This is the floor of a mower's control box, five a year, in dew and clippings. Sizes are in mm from the box's centre on the deck: the cover is 64×131 inside with 2 mm walls, is screwed from below at (±22, ±62.5), where the deck has windows that leave room for the screw heads, and has an opening 110 long and 31 high in its wall at x = −34, centred on y = −6. Deck bolts are M3 at (±19, −21.5 and 6.5). A 60×90×1.6 board with holes on 52×82 is centred at y = −13.5, and a 40×22 receiver at y = 44.5. Through the opening come fourteen flat leads, up to 1.3×3.9, at y = −13.5 ±11, ±18, ±25, ±32 and ±39, and at 37, 40.5, 44 and −57; two 3.5 mm wires, 6.35 apart about y = −13.5, enter a terminal 6 above the board. Plugs must stay on while the box is closed.

Leads with plugs on can't be threaded through holes, so the floor carries a comb that fills the cover's opening. Each lead drops into its own notch, 1.8 mm wide, 4.5 mm deep and open at the top, and the cover then closes over it. The two thick supply wires have no plugs yet when they are fitted, so they get round 3.9 mm holes.

The floor is 2 mm thick with 0.4 mm of play inside the cover. Four standoffs, 7 mm across, lift the board 6.4 mm above it. That clears the heads of the deck bolts, which lie under the board, and gives a 9.5 mm tapping screw enough depth.

It is printed solid in PLA, flat on the bed with standoffs and comb upward, so nothing but the two wire holes has to be bridged. The receiver is taped to the free end.

The part in FreeCAD (millimetres):

```python
"""Box base. Floor of the box, with the board's standoffs and the comb that closes the opening round the leads."""

import FreeCAD as App
import Part
from FreeCAD import Vector

M3_CLEAR = 3.4
TAPPING_PILOT = 2.3
PRINT_PLAY = 0.4
BOX = (68, 135, 35)
BOX_AT = (89, 7.5)
BOX_WALL = 2
BOX_BOSSES, BOX_BOSS_D = (44, 125), 7
BOX_BOLTS = [(x, y - BOX_AT[1]) for x in (-19, 19) for y in (-14, 14)]
GATE_L, GATE_Y, GATE_HIGH, NOTCH = 110, -6, 31, (1.8, 4.7)  # the leads pass the inner wall in a comb, one to a notch
BOARD, BOARD_Y, BOARD_HOLES, BOARD_LIFT = (60, 90, 1.6), -13.5, (52, 82), 6.4
SERVO_SOCKETS = sorted((-8, j * (11 + 7 * k)) for j in (-1, 1) for k in range(5))  # on the board
SUPPLY_TERMINAL = (-21, 0)
TERMINAL_PITCH, TERMINAL_ENTRY = 6.35, 6
RECEIVER_Y = 44.5
RECEIVER_PINS = (-5, -4)
THROTTLE_NOTCHES, LOGIC_NOTCH = [RECEIVER_Y + RECEIVER_PINS[1] + 3.5 * k for k in (-1, 0, 1)], -57  # along the box
ESC_WIRE = 3.5
CORNERS = {"rear right": (-1, -1), "front right": (1, -1), "front left": (1, 1), "rear left": (-1, 1)}


def grid(width, length):
    return [(i * width / 2, j * length / 2) for i, j in CORNERS.values()]


inner = (BOX[0] - 2 * BOX_WALL - 2 * PRINT_PLAY, BOX[1] - 2 * BOX_WALL - 2 * PRINT_PLAY)
standoffs = [(x, BOARD_Y + y) for x, y in grid(*BOARD_HOLES)]

# Floor
base = Part.makeBox(inner[0], inner[1], BOX_WALL, Vector(-inner[0] / 2, -inner[1] / 2, 0))
base = base.makeFillet(1, [e for e in base.Edges if e.BoundBox.ZLength > BOX_WALL / 2])
base = base.cut([Part.makeCylinder(M3_CLEAR / 2, BOX_WALL, Vector(x, y, 0)) for x, y in BOX_BOLTS + grid(*BOX_BOSSES)])

# Comb
gate_x, gate_t, gate_l = -BOX[0] / 2, BOX_WALL + 2 * PRINT_PLAY, GATE_L - PRINT_PLAY
gate = Part.makeBox(gate_t, gate_l, GATE_HIGH - PRINT_PLAY / 2, Vector(gate_x, GATE_Y - gate_l / 2, 0))
openings = [
    Part.makeBox(gate_t, NOTCH[0], NOTCH[1], Vector(gate_x, y - NOTCH[0] / 2, GATE_HIGH - NOTCH[1]))
    for y in [BOARD_Y + y for _, y in SERVO_SOCKETS] + THROTTLE_NOTCHES + [LOGIC_NOTCH]
]
wire_z = BOX_WALL + BOARD_LIFT + BOARD[2] + TERMINAL_ENTRY
for side in (-1, 1):
    wire_y = BOARD_Y + SUPPLY_TERMINAL[1] + side * TERMINAL_PITCH / 2
    openings.append(Part.makeCylinder((ESC_WIRE + PRINT_PLAY) / 2, gate_t, Vector(gate_x, wire_y, wire_z), Vector(1, 0, 0)))
gate = gate.cut(openings)

# Standoffs, with pilot holes right through the floor
posts = [Part.makeCylinder(BOX_BOSS_D / 2, BOX_WALL + BOARD_LIFT, Vector(x, y, 0)) for x, y in standoffs]
pilots = [Part.makeCylinder(TAPPING_PILOT / 2, BOX_WALL + BOARD_LIFT + 2, Vector(x, y, -1)) for x, y in standoffs]
base = base.multiFuse([gate] + posts).removeSplitter().cut(pilots)

result = base
Part.show(result)
```
